- Job: carry a coolant expansion bottle upright on the side of a drone's body.
- Datum: bottle axis, at the bottle's underside.
- Bottle: 50 mm diameter, 0.4 kg full, coolant near 100 °C. A hose tail with its clip, 15 mm across, points down from the middle. A wider collar starts at 132 mm. The bottle is lifted out upward for service.
- Body panel: vertical, 33 mm from the axis, with 4.5 mm holes 32 mm to each side at heights of 12 and 42 mm; 3.5 mm screws come from inside.
- Above it, from 58 to 60 mm, a plate's edge stands 2 mm proud of the panel. A tank wall, flush with the panel, rises from 63 mm.
- Constant engine vibration, hard landings, wet chemicals.
- Quantity: 100 a year.

The bottle has to lift out upward yet not shake loose, so I give it a cup below and a clamp near the top. Cup, clamp and back pad make an awkward shape to mill, so it is printed in PA12 powder.

The cup has a 3 mm floor with a 20 mm hole for the hose tail and clip. The upper ring is 8 mm high, from 118 to 126 mm, just under the bottle's collar. A 2 mm slit and one 3.5 mm screw draw it shut.

The pad, 76 × 48 × 8 mm, fits below the plate's edge and takes four screws in 2.8 mm holes. From there a spine 28 mm wide and 4 mm thick rises to the ring. It stands 3 mm off the panel, so it passes the proud plate edge with 1 mm to spare. Long-term softening beside hot coolant is still to be tested.

The part in build123d (millimetres):

```python
"""Bottle bracket. Origin under the bottle; the panel lies toward +x."""

from build123d import *

PANEL_FACE = 211
BOTTLE_AT = (-244, -40, 438)
BOTTLE_D = 50
BOTTLE_PINCH = (-32, 5, 122)
BOTTLE_SCREWS = [(-32, 450), (32, 450), (-32, 480), (32, 480)]
X, Y, Z = Vector(1, 0, 0), Vector(0, 1, 0), Vector(0, 0, 1)
UP = (Align.CENTER, Align.CENTER, Align.MIN)
CUT = Mode.SUBTRACT


def facing(point, way):
    """A place at the point whose z looks that way."""
    return Plane(origin=point, z_dir=way).location


def rod(points, way, d, length, mode=Mode.ADD):
    """Cylinders that start at the points and run that way."""
    with Locations(*[facing(p, way) for p in points]):
        Cylinder(d / 2, length, align=UP, mode=mode)


def hole(points, way, d, depth):
    rod(points, way, d, depth, CUT)


def block(xs, ys, zs, mode=Mode.ADD):
    with Locations((sum(xs) / 2, sum(ys) / 2, sum(zs) / 2)):
        Box(abs(xs[1] - xs[0]), abs(ys[1] - ys[0]), abs(zs[1] - zs[0]), mode=mode)


wall = -PANEL_FACE - BOTTLE_AT[0]
with BuildPart() as bracket:
    block((wall - 7, wall - 3), (-14, 14), (-3, 126))
    block((wall - 8, wall), (-38, 38), (2, 50))
    for z, height in ((-3, 12), (118, 8)):
        rod([(0, 0, z)], Z, BOTTLE_D + 5, height)
    block((BOTTLE_PINCH[0] - 4, -BOTTLE_D / 2), (-11, BOTTLE_PINCH[1]), (118, 126))
    hole([(0, 0, 0)], Z, BOTTLE_D + 0.6, 118)
    hole([(0, 0, 118)], Z, BOTTLE_D, 8)
    block((-40, 0), (-1, 1), (118, 126), CUT)
    hole([BOTTLE_PINCH], -Y, 3.8, BOTTLE_PINCH[1])
    hole([BOTTLE_PINCH], -Y, 2.8, 16)
    hole([(0, 0, -3)], Z, 20, 3)
    hole([(wall, y, z - BOTTLE_AT[2]) for y, z in BOTTLE_SCREWS], -X, 2.8, 8)

result = bracket.part
```
